The camera head of an outdoor robot stands on this mast, whose mass counts against tipping. From the centre of its foot, it bolts to a plate with M6 holes at ±52 mm across and ±21 along, and leads arrive through the plate 38 mm across and 14 forward. At the three mirrored places the plate has 6 mm drain holes. At 263 mm up it carries a round collar, 61 mm across, with a 34 mm spigot 4 mm long and four M4 screws on a 47 circle; the leads go on up through its middle, inside a 25 mm shaft that ends 11 mm below the mast's top. There are three leads, each with a plug joint 10 mm thick and 55 long that a fitter must be able to reach from the front, and rain must stay out or drain. Someone may shove the head with 200 N, 377 mm above the foot. Yearly need: 100.

At 100 a year I mill this from 6061-T6 plate, from both faces, and powder coat it. A casting would need a pattern and still have to be machined at both ends.

The foot is 127 mm wide and 72 deep, to spread the shove over its four M6 threads. The sides taper to a shoulder of 116. Above that, front and back slope in and leave 61.6 mm of depth for the 61 mm collar.

A window of 51 x 140 mm takes out 1.4 kg and leaves two legs. Each leg has channels 17.5 mm wide and 24 deep on both faces, with a 4 mm web between. The plug joints fit there, behind covers that sit in recesses 10 mm deep. A cross channel leads to a 26 mm bore under the collar, which clears the 25 mm shaft and is wide enough for a plug beside the other leads.

A 16 mm hole brings the leads up from the foot, and 6 mm holes drain the other three channels. The upper cover screws stand 45 mm off the middle, the lower ones 49. At 45, the thread of the lower front screw beside the 16 mm hole would break into it from 5.8 mm deep, and leave a sharp edge where the leads pass; 49 leaves a 1.7 mm wall. I ask the designer of the covers and their gaskets to move the lower screw holes and bosses from 45 to 49 mm too. The shove stresses the legs to less than 4 MPa, so cable room decides the section.

The model, in build123d:

```python
"""Mast. z is the height above the floor, so the centre of the foot lies at z = 440; the front looks toward -y."""

import math
from build123d import *

PITCH = {1.6: 0.35, 2: 0.4, 2.5: 0.45, 3: 0.5, 4: 0.7, 5: 0.8, 6: 1.0, 8: 1.25}
BRIDGE_Z = 440
MAST_FOOT_W, MAST_SHOULDER_W, MAST_TOP_W, MAST_SHOULDER, MAST_TOP = 127, 116, 100, 686, 703
MAST_DEPTH, MAST_EDGE, MAST_BROW, MAST_WEB = 72, 5, 17, 4
WINDOW_W = 51
WINDOW_Z = (488, 628)
WINDOW_R = 5.5
MAST_COVER_W, MAST_COVER_Z, MAST_COVER_T = (110, 103), (472, 671), 10
MAST_COVER_SCREWS = [(s * x, z) for s in (-1, 1) for x, z in ((49, 482), (45, 632))]  # the lower ones clear the cable way
MAST_SCREWS = [(s * 52, y) for s in (-1, 1) for y in (-21, 21)]
MAST_CABLE, MAST_CHANNELS = (38, -14), [(29.5, 47, 492, 623), (29.5, 40, 605, 655), (-46, 46, 640, 666)]
CABLE_WAY, DRAIN_D = 16, 6  # a plug passes the cable ways beside the other leads; the empty channels have drains
MAST_BORE, MAST_BORE_L = 26, MAST_TOP - MAST_CHANNELS[2][2]  # from the top through the web, to the floor of the cross channel
MAST_DRAINS = [(a * MAST_CABLE[0], b * MAST_CABLE[1]) for a, b in ((1, -1), (-1, 1), (-1, -1))]
COLLAR_PILOT = 34
COLLAR_PCD = 47
X, Y, Z = Vector(1, 0, 0), Vector(0, 1, 0), Vector(0, 0, 1)


def at(point, z_dir=Z, x_dir=None):
    """A place: its origin, where its z points and, if it matters, where its x points."""
    z_dir = Vector(z_dir).normalized()
    x_dir = Vector(x_dir or (X if abs(z_dir.X) < 0.9 else Y))
    return Location(Plane(Vector(point), x_dir - z_dir * x_dir.dot(z_dir), z_dir))


def polar(r, degrees):
    return r * math.cos(math.radians(degrees)), r * math.sin(math.radians(degrees))


def circle_of(pcd, count=4, first=45):
    return [polar(pcd / 2, first + 360 * k / count) for k in range(count)]


def both_sides(half):
    """A symmetric outline from its right half."""
    return [*half, *((-u, v) for u, v in half[::-1] if u)]


def outline(points, plane=Plane.XY):
    """A face through (u, v) corners; a third number rounds that corner."""
    face = Face(Wire.make_polygon([p[:2] for p in points]))
    for u, v, r in (p for p in points if len(p) > 2):
        face = face.fillet_2d(r, [min(face.vertices(), key=lambda c: math.hypot(c.X - u, c.Y - v))])
    return plane * face


def prism(points, plane, start, end):
    return Solid.extrude(outline(points, plane.offset(start)), plane.z_dir * (end - start))


def rectangle(u0, u1, v0, v1, r=0):
    return [(u, v, r) if r else (u, v) for u, v in ((u0, v0), (u1, v0), (u1, v1), (u0, v1))]


def turned(points):
    """A solid of revolution about z from (radius, z) corners."""
    return Solid.revolve(outline(points, Plane.XZ), 360, Axis.Z)


def rod(d, start, end):
    way = Vector(end) - Vector(start)
    return Solid.make_cylinder(d / 2, way.length, Plane(at(start, way)))


def drill(d, depth, points, into=-Z):
    add([rod(d, p, Vector(p) + into * depth) for p in points], mode=Mode.SUBTRACT)


def tap(m, depth, points, into=-Z):
    """Blind threads: the core hole runs on for two pitches and ends in the drill's point."""
    r, floor = (m - PITCH[m]) / 2, depth + 2 * PITCH[m]
    hole = turned([(0, 0), (m / 2, 0), (m / 2, depth), (r, depth), (r, floor), (0, floor + r * math.tan(math.radians(20)))])
    add([at(p, into) * hole for p in points], mode=Mode.SUBTRACT)


def mast_cover_outline(gap):
    (low, high), (z0, z1) = MAST_COVER_W, MAST_COVER_Z
    return [(x, z, 5.5 - gap) for x, z in both_sides([(low / 2 - gap, z0 + gap), (high / 2 - gap, z1 - gap)])]


def window_outline(grow=0.0):
    return rectangle(-WINDOW_W / 2 - grow, WINDOW_W / 2 + grow, WINDOW_Z[0] - grow, WINDOW_Z[1] + grow, WINDOW_R + grow)


MAST_OUTLINE = both_sides([(MAST_FOOT_W / 2, BRIDGE_Z), (MAST_SHOULDER_W / 2, MAST_SHOULDER), (MAST_TOP_W / 2, MAST_TOP)])

half, seat = MAST_DEPTH / 2, MAST_DEPTH / 2 - MAST_COVER_T
with BuildPart() as mast:
    add(prism([(x, z, 8) if z > BRIDGE_Z else (x, z) for x, z in MAST_OUTLINE], Plane.XZ, -half, half))
    chamfer([e for e in mast.edges() if abs(abs(e.center().Y) - half) < 0.01 and e.center().Z > BRIDGE_Z + 1], MAST_EDGE)
    add(prism(window_outline(), Plane.XZ, -half, half), mode=Mode.SUBTRACT)
    for s in (1, -1):
        split(bisect_by=Plane((0, s * half, MAST_SHOULDER), z_dir=(0, *polar(s, s * MAST_BROW))), keep=Keep.BOTTOM)
        add(prism(mast_cover_outline(0), Plane.XZ, s * seat, s * half), mode=Mode.SUBTRACT)
        for x0, x1, z0, z1 in MAST_CHANNELS + [(-x1, -x0, z0, z1) for x0, x1, z0, z1 in MAST_CHANNELS[:2]]:  # cable channels
            add(prism(rectangle(x0, x1, z0, z1, 5.1), Plane.XZ, s * MAST_WEB / 2, s * seat), mode=Mode.SUBTRACT)
        tap(4, 8, [(x, s * seat, z) for x, z in MAST_COVER_SCREWS], -Y * s)
    drill(COLLAR_PILOT, 4.5, [(0, 0, MAST_TOP)])
    drill(MAST_BORE, MAST_BORE_L, [(0, 0, MAST_TOP)])
    tap(4, 10, [(x, y, MAST_TOP) for x, y in circle_of(COLLAR_PCD)])
    tap(6, 14, [(x, y, BRIDGE_Z) for x, y in MAST_SCREWS], Z)
    drill(CABLE_WAY, 60, [(*MAST_CABLE, BRIDGE_Z)], Z)
    drill(DRAIN_D, 56, [(x, y, BRIDGE_Z) for x, y in MAST_DRAINS], Z)

result = mast.part
```
